It closes the far end of a linear axis and carries the drive screw's free end. The joint is x = 0, the outside lies toward −x, and z counts from the base.

- Aluminium profile, 120 wide, 106.5 high: M6 screws at y ±50.5, z 99 and y ±40, z 10. Two 5 mm dowels stand 8 out at y ±53, z 29; their distance varies slightly.
- Ball bearing 35 × 11 at z 76.5, from x −7 to 4. It must slide as the frame warms. The shaft ends at x −10.5.
- The carriage's keel, 16 wide, stops at x 33.5, z 43.5, at up to 3520 N. A push-in buffer there needs a 5 mm hole, 8 deep.
- A steel band, 89 × 0.1, enters at z 106.5 to x −9. A plate 88 × 8 × 1.5 and two M4 set screws from above, x −5.5, y ±40, clamp it.
- G1/8 air port at z 25, open to the inside.
- Dry hall; 1500 yearly.

A long post, a bearing boss and hollow pockets on one plate suit a casting, and 1500 a year pays for a gravity die but hardly for a pressure die. A356 is cast with 2 degrees of draft, milled where it mates, and painted.

The cover is 17 thick, with pockets cored to a 6 mm floor, or 5.6 where the round panel lies behind them. The lower pocket joins the air port to the room round the screw.

The bearing's seat is 35.02 wide and runs to x −12, so the bearing can slide and the shaft's tip keeps 1.5 of room. A boss carries the seat 6 into the profile.

The post is 16 × 13 at its root and about 13.6 × 10.6 at its tip. Less the buffer's hole, 110 mm² remain, and 3520 N makes 32 MPa.

One dowel enters a hole of 5.02; the other gets a slot 1 longer, which takes up their distance. The band's slot is 2 high and 9.5 deep, enough for band and plate.

The part in CadQuery (millimetres):

```python
"""End cover."""

import math
import cadquery as cq

SLIDE_L = 162
END_GAP = 0.5
AXIS_Z = 76.5  # centre of the screw
X_MIN = END_GAP + SLIDE_L / 2
PROFILE_H = 106.5
COVER_SCREWS = [(s * y, z) for y, z in ((50.5, 99), (40, 10)) for s in (1, -1)]
DOWELS = [(53, 29), (-53, 29)]
DOWEL_D = 5
DOWEL_FIT = 0.02
DOWEL_SOCKET = 9
DOWEL_SLOT = 1
BODY_L = 96
STRIP_W = 89
CLAMP_SLOT_L = STRIP_W + 1
CLAMP_SLOT_H = 2
CLAMP_SLOT_DEPTH = 9.5
CLAMP_X = 5.5
END_CLAMP_Y = 40
CLAMP_SINK = 5.2
END_T = 17
END_ROWS = [(0, 61.5, 0.5, 113.5, 58, 102, 59.5, 2.5, 2.5, 25), (8.5, 61.2, 0.8, 113.2, 57.2, 102, 59, 3.2, 2.5, 20),
            (11.5, 61.1, 0.9, 113.1, 54.5, 102, 55.5, 6, 4, 14), (END_T, 58.2, 2.5, 107, 52, 101.5, 48.5, 9.5, 5, 5)]
BEVEL_BLEND, DRAFT = 1.5, 2
HEAD_SINK_D, HEAD_SINK = 11, 6.3
DISH_D, DISH_Z, DISH_DEPTH = 76, 56.5, 0.4
AIR_Z = 25
AIR_D = 9.728
AIR_BOSS_W = 16
AIR_THREAD = 10.5
COVER_FLOOR, POST_W, POST_H, ROOT_R = 6, 16, 13, 1.5
END_POCKET = [(28, 46), (52, 46), (52, 85), (38, 99), (28, 99)]
RELIEF_Y, RELIEF_Z, RELIEF_TOP, RELIEF_DEPTH = 41, 34, 102, 1.5  # cast relief in the joint face
END_POST = X_MIN - BODY_L / 2
BUFFER_Z = 43.5
BUFFER_HOLE = 5
BUFFER_DEPTH = 8
FLOAT_D = 35
FLOAT_BOSS_D, FLOAT_BOSS_L, FLOAT_SEAT_D, FLOAT_SEAT_DEPTH = 46, 6, FLOAT_D + 0.02, 12
CLEARANCE = {3: 3.4, 4: 4.5, 5: 5.5, 6: 6.6}
POINT = 140  # drill point, degrees
SIDES = (1, -1)


def both_sides(half):
    """A closed outline from its right half."""
    return half + [(-p[0], *p[1:]) for p in reversed(half)]


def outline(corners, radius=0):
    """A sketch through corners (u, v) or (u, v, radius)."""
    sketch = cq.Sketch().polygon([c[:2] for c in corners + corners[:1]])
    for c in corners:
        if r := c[2] if len(c) > 2 else radius:
            corner = cq.selectors.NearestToPointSelector((c[0], c[1], 0))
            sketch = sketch.reset().vertices(corner).fillet(r)
    return sketch.reset()


def drilled(point, d, depth, sink=0):
    """A hole from point along -x with the drill's point and a countersink."""
    r = d / 2
    mouth = [(0, sink / 2), (r - sink / 2, r)] if sink else [(0, r)]
    tip = depth + r / math.tan(math.radians(POINT / 2))
    return (
        cq.Workplane("XY", origin=point)
        .polyline([(0, 0), *mouth, (-depth, r), (-tip, 0)])
        .close()
        .revolve(360, (0, 0, 0), (1, 0, 0))
    )


def cover_outline(row):
    _, w, bottom, top, top_w, shoulder, bottom_w, foot, corner_r, shoulder_r = row
    return outline(both_sides([(bottom_w, bottom), (w, foot), (w, shoulder, shoulder_r), (top_w, top)]), corner_r)


def pocket_core(pocket):
    """The core of one pocket, from outside the joint face down to the cover's floor."""
    return (
        cq.Workplane("YZ", origin=(1, 0, 0))
        .placeSketch(pocket)
        .extrude(-(END_T - COVER_FLOOR + 1), taper=DRAFT)
        .faces("<X")
        .edges()
        .fillet(1.8)
    )


def end_cover_casting():
    """The plate with its relief, pockets and post, as cast: the joint lies at x = 0 and the outside toward -x."""
    cover = (
        cq.Workplane("YZ")
        .placeSketch(*[cover_outline(row).moved(cq.Location((0, 0, -row[0]))) for row in END_ROWS])
        .loft(ruled=True)
    )
    for x, *_ in END_ROWS[:1:-1]:
        rim = cq.selectors.BoxSelector((-x - 0.01, -100, -100), (-x + 0.01, 100, 200))
        cover = cover.edges(rim).fillet(BEVEL_BLEND)

    relief = (
        cq.Workplane("YZ", origin=(-RELIEF_DEPTH, 0, 0))
        .placeSketch(outline(both_sides([(RELIEF_Y, RELIEF_Z), (RELIEF_Y, RELIEF_TOP)]), 4))
        .extrude(2 * RELIEF_DEPTH, taper=-45)
    )
    cover = cover.cut(relief)

    # Cored pockets; the lower one joins the hollow base to the room round the screw
    lower = both_sides([(31, 7), (31, 40), (POST_W / 2 + 3, 40), (POST_W / 2 + 3, 32)])
    side = pocket_core(outline(END_POCKET, 5))
    cover = cover.cut(pocket_core(outline(lower, 3.5))).cut(side).cut(side.mirror("XZ"))

    # Post that stops the slide
    post = (
        cq.Workplane("YZ", origin=(-RELIEF_DEPTH, 0, BUFFER_Z))
        .placeSketch(outline(both_sides([(POST_W / 2, -POST_H / 2), (POST_W / 2, POST_H / 2)]), 4))
        .extrude(RELIEF_DEPTH + END_POST, taper=DRAFT)
    )
    root = cq.selectors.BoxSelector(
        (-RELIEF_DEPTH - 0.1, -POST_W / 2 - 0.1, BUFFER_Z - POST_H / 2 - 0.1),
        (-RELIEF_DEPTH + 0.1, POST_W / 2 + 0.1, BUFFER_Z + POST_H / 2 + 0.1),
    )
    cover = cover.union(post).edges(root).fillet(ROOT_R)

    # Boss round the floating bearing
    boss_l = RELIEF_DEPTH + FLOAT_BOSS_L
    float_boss = cq.Solid.makeCone(
        FLOAT_BOSS_D / 2,
        FLOAT_BOSS_D / 2 - boss_l * math.tan(math.radians(DRAFT)),
        boss_l,
        cq.Vector(-RELIEF_DEPTH, 0, AXIS_Z),
        cq.Vector(1, 0, 0),
    )
    root = cq.selectors.BoxSelector(
        (-RELIEF_DEPTH - 0.1, -0.1, AXIS_Z - 0.1), (-RELIEF_DEPTH + 0.1, 0.1, AXIS_Z + 0.1)
    )
    cover = cover.union(cq.Workplane(obj=float_boss)).edges(root).fillet(ROOT_R)

    # Boss behind the air port
    air_boss = (
        cq.Workplane("YZ", origin=(COVER_FLOOR - END_T, 0, AIR_Z))
        .placeSketch(outline(both_sides([(AIR_BOSS_W / 2, -AIR_BOSS_W / 2, 7), (AIR_BOSS_W / 2, AIR_BOSS_W / 2, 0)])))
        .extrude(AIR_THREAD - COVER_FLOOR, taper=DRAFT)
    )
    cover = cover.union(air_boss)

    # Round panel
    dish = cq.Solid.makeCone(
        DISH_D / 2, DISH_D / 2 - DISH_DEPTH, DISH_DEPTH, cq.Vector(-END_T, 0, DISH_Z), cq.Vector(1, 0, 0)
    )
    return cover.cut(cq.Workplane(obj=dish))


top = END_ROWS[0][3]
outside = cq.Workplane(cq.Plane(origin=(-END_T, 0, 0), xDir=(0, -1, 0), normal=(-1, 0, 0)))
cover = end_cover_casting()

# The four cover screws and the air port
cover = (
    cover.copyWorkplane(outside)
    .pushPoints(COVER_SCREWS)
    .cboreHole(CLEARANCE[6], HEAD_SINK_D, HEAD_SINK)
    .copyWorkplane(outside)
    .pushPoints([(0, AIR_Z)])
    .hole(AIR_D, AIR_THREAD)
)

# The buffer, and a hole and a slot for the dowels
fixed, slotted = DOWELS
cover = (
    cover.cut(drilled((END_POST, 0, BUFFER_Z), BUFFER_HOLE, BUFFER_DEPTH, sink=BUFFER_HOLE + 0.8))
    .cut(drilled((0, *fixed), DOWEL_D + DOWEL_FIT, DOWEL_SOCKET, sink=DOWEL_D + 0.6))
    .cut(drilled((0, *slotted), DOWEL_D - 0.1, DOWEL_SOCKET))
)
for width, depth, taper in ((DOWEL_D + DOWEL_FIT, DOWEL_SOCKET, 0), (DOWEL_D + 0.6, 0.5, 45)):
    slot = cq.Workplane("YZ", origin=(0, *slotted)).slot2D(DOWEL_SLOT + width, width).extrude(-depth, taper=taper)
    cover = cover.cut(slot)

# Seat in which the floating bearing slides
mouth, inward = cq.Vector(FLOAT_BOSS_L, 0, AXIS_Z), cq.Vector(-1, 0, 0)
seat = cq.Solid.makeCylinder(FLOAT_SEAT_D / 2, FLOAT_BOSS_L + FLOAT_SEAT_DEPTH, mouth, inward)
lead_in = cq.Solid.makeCone(FLOAT_SEAT_D / 2 + 0.8, FLOAT_SEAT_D / 2, 0.8, mouth, inward)
cover = cover.cut(cq.Workplane(obj=seat)).cut(cq.Workplane(obj=lead_in))

# Strip clamp
clamp_slot = (
    cq.Workplane("YZ", origin=(0, 0, PROFILE_H + CLAMP_SLOT_H / 2))
    .slot2D(CLAMP_SLOT_L + CLAMP_SLOT_H, CLAMP_SLOT_H)
    .extrude(-CLAMP_SLOT_DEPTH)
)
cover = (
    cover.cut(clamp_slot)
    .copyWorkplane(cq.Workplane("XY", origin=(0, 0, top)))
    .pushPoints([(-CLAMP_X, s * END_CLAMP_Y) for s in SIDES])
    .cskHole(4, CLAMP_SINK + 0.4, 90, depth=top - PROFILE_H - 1)
)

result = cover
```
